Please back up the side walls of a square beam tube near its mouth. The tube is 180 mm across with an 8 mm S355 wall. Inside, a slide pad bears on each side wall and can push it outward with about 20 kN.

Measure back from the rear face of the collar round the mouth, and up or down from the tube's axis. The pad reaches 41 mm back and 50 mm up and down. A side deck is welded to the wall, its underside 10 mm above the axis. The flat of the wall ends 78 mm below the axis, where the corner radius begins. Above the deck the wall needs nothing more.

There is one on each side of the beam, so 24 a year.

The wall needs more thickness between the deck and the tube's lower corner, over the length where the pad bears. A flat plate welded on does that. It is cut from 6 mm S355, the same steel as the tube, and makes the wall 14 mm thick there.

The plate is 88 mm high, which fills the flat from the deck's underside to the start of the corner radius. Its edges can therefore be welded to deck, collar and tube. It is also 88 mm long, so it runs 47 mm past the end of the pad and its rear weld lies away from the pad's edge.

The lower rear corner has a 62 mm radius. The added stiffness then fades out along a curve instead of stopping at a sharp weld corner. The shape is flat and has no holes, so one drawing serves both sides.

CAD program (CadQuery, mm):

```python
"""Doubler. x runs back along the tube and y up; the collar's rear face is at x = -585 and the tube's axis at y = -70."""

import cadquery as cq

BEAM_Z = -70
OUTER = 180
BEAM_R = 12
BEAM_LOW = BEAM_Z - OUTER / 2
COLLAR_X = -600
COLLAR_T = 15
DOUBLER_T = 6
DECK_Z, DECK_T = -50, 10

x = COLLAR_X + COLLAR_T
y = BEAM_LOW + BEAM_R
doubler = (
    cq.Workplane("XY", origin=(x, y, 0))
    .rect(88, DECK_Z - DECK_T - y, centered=False)
    .extrude(DOUBLER_T)
    .edges("|Z and >X and <Y")
    .fillet(62)
)

result = doubler
```
